A field cable ends in an in-line connector, 20 mm thick, which has to hang beside the base flange of a fire monitor. Design what holds it.

The datum is the flange's axis and its top face. The flange is 220 mm across and 20 mm thick, and may be tapped M6 from above, not right through. Its M16 bolts sit on a 180 mm circle. Work midway between two of them: their axes are 34 mm to either side of your centre line, and each needs 20 mm of radius for washer and socket. A weld ends 54 mm from the flange's axis.

The connector lies crosswise, its axis 141.5 mm out, in a rubber-lined P-clip 15 mm wide. The clip's M6 hole is 19.5 mm nearer the flange's axis, and the clip hangs below you. People trip over the cable: allow 100 N up or down. Outdoors, wet; 200 a year.

The clip can hang just under the level of the flange's top face, so a flat strip does it, with no bend. It is laser cut from 4 mm 304 sheet, which needs no paint outdoors.

The strip is 24 mm wide, so its edge stays 22 mm from the bolts' axes and sockets fit on both sides. It runs from 75 to 148 mm from the flange's axis: clear of the weld, and past the connector's axis, so the whole flat of the clip bears on it.

Two M6 screws at 84 and 100 mm hold it to the flange, and two keep it from swinging round. A third 6.6 mm hole at 122 mm takes the clip's screw.

An upward pull of 100 N acts 41.5 mm from the outer flange screw. The section through that hole has (24 − 6.6) × 4² / 6 = 46 mm³, so it sees 89 MPa, which 304 bears. The corners are rounded to 6 mm for hands and cables.

The model, in FreeCAD:

```python
"""Connector bracket. It lies on z = 0, the flange's top face; x runs out from the flange's axis."""

import FreeCAD as App
import Part
from FreeCAD import Vector

CLEAR = {4: 4.5, 5: 5.5, 6: 6.6, 16: 18}
SHEET_T = 4
CONNECTOR_BRACKET_W = 24
CONNECTOR_BRACKET_ENDS = (75, 148)
CONNECTOR_BRACKET_SCREWS = (84, 100)
CONNECTOR_SCREW_R = 122

start, end = CONNECTOR_BRACKET_ENDS
bracket = Part.makeBox(end - start, CONNECTOR_BRACKET_W, SHEET_T, Vector(start, -CONNECTOR_BRACKET_W / 2, 0))
corners = [e for e in bracket.Edges if e.BoundBox.ZLength > SHEET_T / 2]
bracket = bracket.makeFillet(CONNECTOR_BRACKET_W / 4, corners)

for r in (*CONNECTOR_BRACKET_SCREWS, CONNECTOR_SCREW_R):
    bracket = bracket.cut(Part.makeCylinder(CLEAR[6] / 2, SHEET_T, Vector(r, 0, 0)))

result = bracket
Part.show(result)
```
